Under a gantry's carriage, both ends of the drive belt are gripped and pulled toward each other. This part grips one end from the toothed side.

Measured from the belt's back, downward:
- belt AT5, 16 mm wide, 2.7 mm thick including 1.2 mm teeth;
- a flat clamp lies on the belt's back. It is 28 mm wide and 30 mm long, with four M3 screws at ±9 mm along and ±11 mm across the belt, reaching 5 mm below it;
- the rail's top face is 6.5 mm down, and the part travels over it without touching;
- the rail's round tracks leave 30 mm between them.

The belt end pulls with up to 380 N: 200 N of tension and 180 N of drive. The grip must not slip or creep. 3,000 a year.

Friction alone is a poor hold on a polyurethane belt, so the jaw has teeth that fill the belt's gaps. Six of them share 380 N at 63 N each. On a flank of 16 x 1.2 mm that is 3.3 MPa.

Small teeth in a shallow channel, 3,000 times a year, are a natural zinc die casting. They come out of the die finished; only the four cored screw holes are drilled and tapped M3 afterwards.

The channel is 17 mm wide and 2.5 mm deep for a belt 2.7 mm thick. When the clamp meets the jaw's rims, the belt is squeezed by a nominal 0.2 mm, more or less as the belt's thickness and the casting's depth vary, and no further however hard the screws are turned.

The floor is 2.7 mm thick and the whole jaw 5.2 mm high, which leaves 1.3 mm above the rail. Its outline of 30 x 28 mm matches the clamp and passes between the tracks with 1 mm on each side. The sides have draft to leave the die.

CAD program (CadQuery, mm):

```python
"""Belt jaw. A toothed channel that takes six teeth of the belt's end and squeezes it; its rims' tops are z = 0."""

import math
import cadquery as cq

EDGE = 0.5  # the teeth's ends run this far into the channel's walls
RAIL_R = 0.4
BELT_PITCH = 5
TOOTH_H = 1.2
TOOTH_TIP = 2.5
TOOTH_FLANK = 25
BELT_BACK = 1.5
TOOTH_ROOT = TOOTH_TIP + 2 * TOOTH_H * math.tan(math.radians(TOOTH_FLANK))
BACKLASH = 0.1
GRIP_TEETH = 6
GRIP_W = 28
GRIP_SCREW_X = 9
GRIP_SCREW_Y = 11
GRIP_L = GRIP_TEETH * BELT_PITCH
JAW_FLOOR, JAW_CHANNEL, JAW_DRAFT, JAW_SQUEEZE = 2.7, 17, 2, 0.2
JAW_H = JAW_FLOOR + TOOTH_H + BELT_BACK - JAW_SQUEEZE


def corners(x, y):
    return [(-x, -y), (-x, y), (x, -y), (x, y)]


floor, wide, narrow = JAW_FLOOR - JAW_H, BELT_PITCH - TOOTH_TIP - BACKLASH, BELT_PITCH - TOOTH_ROOT - BACKLASH
lean = floor * math.tan(math.radians(JAW_DRAFT))

outline = cq.Sketch().rect(GRIP_L, GRIP_W).vertices().fillet(1.5).reset()
body = cq.Workplane("XY", origin=(0, 0, -JAW_H)).placeSketch(outline).extrude(JAW_H, taper=JAW_DRAFT / 2)

profile = (
    cq.Sketch()
    .polygon([
        (-JAW_CHANNEL / 2, 0),
        (-JAW_CHANNEL / 2 - lean, floor),
        (JAW_CHANNEL / 2 + lean, floor),
        (JAW_CHANNEL / 2, 0),
        (-JAW_CHANNEL / 2, 0),
    ])
    .vertices("<Y")
    .fillet(RAIL_R)
    .reset()
)
channel = cq.Workplane("YZ").placeSketch(profile).extrude(GRIP_L, both=True)

tooth = (
    cq.Workplane("XZ", origin=(0, 0, floor))
    .polyline([(-wide / 2, 0), (wide / 2, 0), (narrow / 2, TOOTH_H), (-narrow / 2, TOOTH_H)])
    .close()
    .extrude(JAW_CHANNEL / 2 + EDGE, both=True)
)
teeth = cq.Workplane("XY").rarray(BELT_PITCH, 1, GRIP_TEETH, 1).eachpoint(lambda loc: tooth.val().moved(loc))

result = (
    body.cut(channel)
    .union(teeth)
    .copyWorkplane(cq.Workplane("XY"))
    .pushPoints(corners(GRIP_SCREW_X, GRIP_SCREW_Y))
    .hole(2 * 1.5)
)
```
